Clean, warm air from a robot vacuum's 40 W fan has to reach the grille in the robot's right side without blowing about inside. From the robot's centre at floor level, with x to the right and y forward, the fan's outlet faces right at x 106.4, from y −80 to −60 and z 61 to 70; below it the fan's motor, 30 mm across, sticks out to x 120.4 at y −82, z 44. The grille's slots lie in the outer wall, whose inside has a radius of about 172 mm, from z 43 to 60 and y −92 to −30. Posts 10.6 mm square at (140, −54) and (128, −100) stand in between, a support at (141, −76) ends at z 39, and soft foam under the roof begins at z 71.

The outlet is higher than the grille and the motor is in the way, so the duct has a step. A shelf at z 61 carries the air over the motor, which it clears by 0.4 mm; beyond x 124 the floor drops to z 40.6, below the lowest slot.

In plan it passes between the two posts and then flares by 32° on both sides. The front post limits the flare, so the mouth covers the rear three columns of slots and part of the fourth. Fifteen slots of about 17.5 mm² still give 260 mm², against 180 mm² at the outlet.

The top is left open. The walls end at z 72, 1 mm into the foam, which closes the duct and deadens its noise. The open top also lets one core form the inside; a side core forms the mouth.

ABS, injection moulded with 1.6 mm walls, is enough for warm air at low pressure. One screw through the floor holds it on its support.

CAD program (CadQuery, mm):

```python
"""Exhaust duct."""

from math import radians, tan
import cadquery as cq

DRAFT = 0.6
WALL = 2.2
PLAY = 0.3
RIB_R = 0.8
CLEAR = 3.2
RIM_R, RIM_Z, RIM_LEAN = 175, 14, 2
FAN_X = 84.4
FAN_Y = -82
FAN_Z = 44
FAN_W = 22
EXHAUST_Z, EXHAUST_SHELF, EXHAUST_TOP, EXHAUST_WALL, EXHAUST_SCREW = 39, FAN_Z + 17, 72, 1.6, (141, -76)


def rect(x0, x1, y0, y1):
    return [(x0, y0), (x1, y0), (x1, y1), (x0, y1)]


def prism(points, start, end, lean=DRAFT):
    """A counterclockwise outline extruded from start to end, its sides leaning in by lean."""
    inset = abs(end - start) * tan(radians(lean))
    corners = [cq.Vector(x, y, 0) for x, y in points]
    near, far = [], []
    for before, at, after in zip(corners[-1:] + corners[:-1], corners, corners[1:] + corners[:1]):
        u, v = (at - before).normalized(), (after - at).normalized()
        n, m = cq.Vector(-u.y, u.x, 0), cq.Vector(-v.y, v.x, 0)
        near.append(at + cq.Vector(0, 0, start))
        far.append(at + (n + m) * (inset / (1 + n.dot(m))) + cq.Vector(0, 0, end))
    loops = [near, far]
    for i in range(len(near)):
        loops.append([near[i - 1], near[i], far[i], far[i - 1]])
    faces = [cq.Face.makeFromWires(cq.Wire.makePolygon(loop, close=True)) for loop in loops]
    return cq.Workplane(obj=cq.Solid.makeSolid(cq.Shell.makeShell(faces)))


def rim(z):
    """The radius of the robot's wall at a height."""
    return RIM_R - (z - RIM_Z) * tan(radians(RIM_LEAN))


def drum(inset=0, z0=0, z1=90):
    """All that lies within the robot's wall."""
    profile = [(0, z0), (rim(z0) - inset, z0), (rim(z1) - inset, z1), (0, z1)]
    return cq.Workplane("XZ").polyline(profile).close().revolve(360, (0, 0), (0, 1))


def exhaust_plan(grow=0, start=FAN_X + FAN_W + 0.2):
    """From the fan's outlet, between two posts, to the right grille."""
    rear, front, flare = FAN_Y - 0.5 - grow, FAN_Y + 24.3 + grow, tan(radians(32))
    knee = grow * tan(radians(16))
    return [(start, rear), (125 - knee, rear), (180 - knee, rear - 55 * flare), (180 - knee, front - 2 + 33 * flare), (147 - knee, front - 2), (132, front - 2), (126, front), (start, front)]


def inside_corner(edge):
    """The long, sharp inside corners, except those along the shelf."""
    if edge.geomType() != "LINE" or edge.Length() <= 15:
        return False
    at = edge.Center()

    def level(z):
        return abs(at.z - z) < 0.05

    return (
        level(EXHAUST_Z + EXHAUST_WALL)  # around the floor
        or level(EXHAUST_SHELF - EXHAUST_WALL) and at.x > 120  # under the shelf
        or level((EXHAUST_Z + EXHAUST_WALL + EXHAUST_SHELF) / 2) and 123.7 < at.x < 124.2  # upright, at the step
        or level((EXHAUST_Z + EXHAUST_TOP) / 2) and (at.x > 140 or at.y < -80)  # outside, where the duct flares
    )


step = FAN_X + FAN_W + 17.4

part = (
    prism(exhaust_plan(), EXHAUST_TOP, EXHAUST_Z)
    .intersect(drum(WALL + PLAY))
    .cut(prism(rect(100, FAN_X + FAN_W + 16, -150, 0), EXHAUST_Z, EXHAUST_SHELF - EXHAUST_WALL))  # over the fan's motor
    .cut(prism(exhaust_plan(-EXHAUST_WALL, 104), EXHAUST_TOP, EXHAUST_SHELF))
    .cut(prism(exhaust_plan(-EXHAUST_WALL - 0.2, step), EXHAUST_SHELF, EXHAUST_Z + EXHAUST_WALL))
)
part = part.edges().filter(inside_corner).fillet(RIB_R)

screw = cq.Workplane("XY", origin=(*EXHAUST_SCREW, EXHAUST_Z)).circle(CLEAR / 2).extrude(EXHAUST_WALL)

result = part.cut(screw)
```
